A wafer lift carries an upright guide rod, 20 mm in diameter, that slides through a bearing block. A disc on the rod's upper end stops the lift at the bottom and shows two sensors where it is.

- Heights count from the rod's end with the lift at zero. The block's top is at -7 mm, and the lift may sink to -4 mm.
- A rubber pad, 43 mm outside, 21 mm inside and 3 mm thick, goes under the disc round the rod.
- The rod's end is tapped M6.
- Two inductive sensors, 8 mm across, look at the rod's axis from 23 mm away, at heights 0 and 16 mm. The rod floats 0.5 mm to each side. Their rated range is 2 mm, on any metal.
- Worst load: the drive's peak of 630 N, plus 90 N of weight.
- Room air; 100 a year.

One plain disc can be both stop and sensor target, since the sensors accept any metal. I turn it from 304, which needs no coating that could chip at the stop.

Its diameter of 44 mm leaves 1 mm to the sensors. The 6.6 mm hole lets it sit up to 0.3 mm off centre on its M6 screw, so with the rod's 0.5 mm the gap could reach 1.8 mm. That is too far: of their rated 2 mm only 81% is assured, or 1.6 mm. So the disc must be centred on the rod within 0.1 mm as its screw is tightened, and the sensors moved 0.2 mm closer, to 22.8 mm from the axis. The gap then stays between 0.2 and 1.4 mm. Being round, it needs no set angle; its rim is turned true to the hole.

The thickness is 8 mm, as wide as a sensor's face. At the bottom stop the disc reaches from -4 to 4 mm, so it covers the lower sensor completely.

The screw pulls at the middle while the pad pushes back. With half of the 720 N taken right at the pad's edge, the section through the hole bears 360 × 21.5 / (37.4 × 8² / 6) = 19 MPa, which is little for this steel.

The part in build123d (millimetres):

```python
"""Stop disc."""

from build123d import *

ON = (Align.CENTER, Align.CENTER, Align.MIN)
CLEARANCE = {3: 3.4, 4: 4.5, 5: 5.5, 6: 6.6}
DISC_D = 44
DISC_T = 8


def rod(d, z0, z1, *places, mode=Mode.ADD):
    with Locations(*[place * Pos(0, 0, z0) for place in places or [Pos()]]):
        Cylinder(d / 2, z1 - z0, align=ON, mode=mode)


def hole(d, z0, z1, *places):
    rod(d, z0, z1, *places, mode=Mode.SUBTRACT)


d = DISC_D
bore = CLEARANCE[6]
length = DISC_T
edge = 0

with BuildPart() as part:
    rod(d, 0, length)
    hole(bore, 0, length)
    if edge:
        chamfer(part.edges().filter_by(GeomType.CIRCLE), edge)

result = part.part
```
